A 7/8 inch (22.225 mm) lift shaft has to be held parallel to a carriage, with its axis 32 mm in front of the carriage's face. From the centre of that face, the carriage has M4 threads 9.5 mm deep at x ±17.25, y ±15.5, and two 4 mm dowels at x ±10 that stand 5.5 mm proud. Two separate caps, 44 × 25 mm, close over the shaft from the front, 35 mm between centres, each with two M5 screws 34.5 mm apart. The bracket passes through a notch 49 mm wide and may reach 23 mm towards the chamber; away from it there is room. Along the shaft act 300 N in work and 1,070 N at the peak, either way. We build 300 a year, for clean dry air.

Both saddles are bored in line in one set-up, since they decide how straight the shaft stands. Milled 6061-T6, anodised, 44 × 69.5 × 32 mm.

The front face lies on the shaft's axis, so the bracket holds half of a 22.25 mm seat. Between and below the saddles the bore opens to 27 mm. The shaft then touches two lands, 23 and 25 mm long, and not a long bore that might rock it.

The bracket reaches 20.5 mm towards the chamber and 49 mm the other way, where there is room for the second cap.

The peak tilts it with 1,070 × 32 = 34 N m. That pulls on the far pair of M4 screws with about 500 N each. Their heads sit 15 mm deep, so an M4 × 25 enters the carriage by 8 mm. The dowels take the thrust in shear, at 1,070 / (2 × 12.57) = 43 MPa.

The part in FreeCAD (millimetres):

```python
"""Clamp bracket."""

import FreeCAD as App
import Part
from FreeCAD import Vector

PITCH = {2: 0.4, 3: 0.5, 4: 0.7, 5: 0.8}
TAP_DRILL = {2: 1.6, 3: 2.5, 4: 3.3, 5: 4.2}
CLEAR = {2: 2.4, 3: 3.4, 4: 4.5, 5: 5.5, 6: 6.6}
RUN_OUT = 3  # pitches of drilled hole under a blind thread
LEAD_IN = 0.3
DOWEL_SLIP = 4.02
DOWEL_DRILL, DOWEL_HOLE, DOWEL_RUN_OUT = 3.8, 6.5, 1
SHAFT_Y = -60  # axis of the lift shaft
BORE_EDGE = 0.5
SEAT_Y = 16
BLOCK_H = 24
CARRIAGE_T = 20
BLOCK_Y = SEAT_Y - BLOCK_H
CLAMP_W, CLAMP_SCREW_X = 44, 17.25
BRACKET_LOW, BRACKET_HIGH, BRACKET_T = -20.5, 49, BLOCK_Y - CARRIAGE_T - SHAFT_Y
BRACKET_SCREWS = [(x, y) for x in (-CLAMP_SCREW_X, CLAMP_SCREW_X) for y in (-15.5, 15.5)]
BRACKET_CBORE_D, BRACKET_CBORE_H = 8.5, 15
BRACKET_DOWELS = [(-10, 0), (10, 0)]
SHAFT_D, RELIEF_D = 22.25, 27  # seat for a 7/8 inch lift shaft
CAP_H = 25
CAP_PITCH = 35
CAP_LOW = 1.5
CAP_Y = [CAP_LOW, CAP_LOW + CAP_PITCH]
CAP_SCREWS = [(x, y) for y in CAP_Y for x in (-CLAMP_SCREW_X, CLAMP_SCREW_X)]
CAP_THREAD = 15
RELIEFS = [(BRACKET_LOW, CAP_Y[0] - CAP_H / 2), (12, CAP_Y[1] - CAP_H / 2)]
BREAK_W, BREAK_H = 5, 5.5  # slots that take off the thin wall between counterbore and relief
DOWN = Vector(0, 0, -1)
UP = Vector(0, 0, 1)
FORWARD = Vector(0, -1, 0)


def tapped(size, depth, place, direction):
    """A blind thread with the drilled run-out under it."""
    return [
        Part.makeCylinder(size / 2, depth, place, direction),
        Part.makeCylinder(TAP_DRILL[size] / 2, depth + RUN_OUT * PITCH[size], place, direction),
    ]


def seat(d, depth, place, direction, lead=LEAD_IN):
    """A bore with a lead-in chamfer."""
    return [
        Part.makeCylinder(d / 2, depth, place, direction),
        Part.makeCone(d / 2 + lead, d / 2, lead, place, direction),
    ]


def dowel_hole(d, place, direction):
    """A blind reamed hole with the drilled run-out under it."""
    drilled = Part.makeCylinder(DOWEL_DRILL / 2, DOWEL_HOLE + DOWEL_RUN_OUT, place, direction)
    return seat(d, DOWEL_HOLE, place, direction) + [drilled]


bracket = Part.makeBox(CLAMP_W, BRACKET_HIGH - BRACKET_LOW, BRACKET_T, Vector(-CLAMP_W / 2, BRACKET_LOW, 0))

cuts = seat(SHAFT_D, BRACKET_HIGH - BRACKET_LOW, Vector(0, BRACKET_HIGH, BRACKET_T), FORWARD, BORE_EDGE)
for low, high in RELIEFS:
    cuts.append(Part.makeCylinder(RELIEF_D / 2, high - low, Vector(0, high, BRACKET_T), FORWARD))
for x, y in BRACKET_SCREWS:
    top = Vector(x, y, BRACKET_T)
    cuts.append(Part.makeCylinder(CLEAR[4] / 2, BRACKET_T, top, DOWN))
    cuts.append(Part.makeCylinder(BRACKET_CBORE_D / 2, BRACKET_CBORE_H, top, DOWN))
for _, y in BRACKET_SCREWS[:2]:
    corner = Vector(-CLAMP_SCREW_X, y - BREAK_W / 2, BRACKET_T - BREAK_H)
    cuts.append(Part.makeBox(2 * CLAMP_SCREW_X, BREAK_W, BREAK_H, corner))
for x, y in CAP_SCREWS:
    cuts += tapped(5, CAP_THREAD, Vector(x, y, BRACKET_T), DOWN)
for x, y in BRACKET_DOWELS:
    cuts += dowel_hole(DOWEL_SLIP, Vector(x, y, 0), UP)

for tool in cuts:
    bracket = bracket.cut(tool)

result = bracket.removeSplitter()
Part.show(result)
```
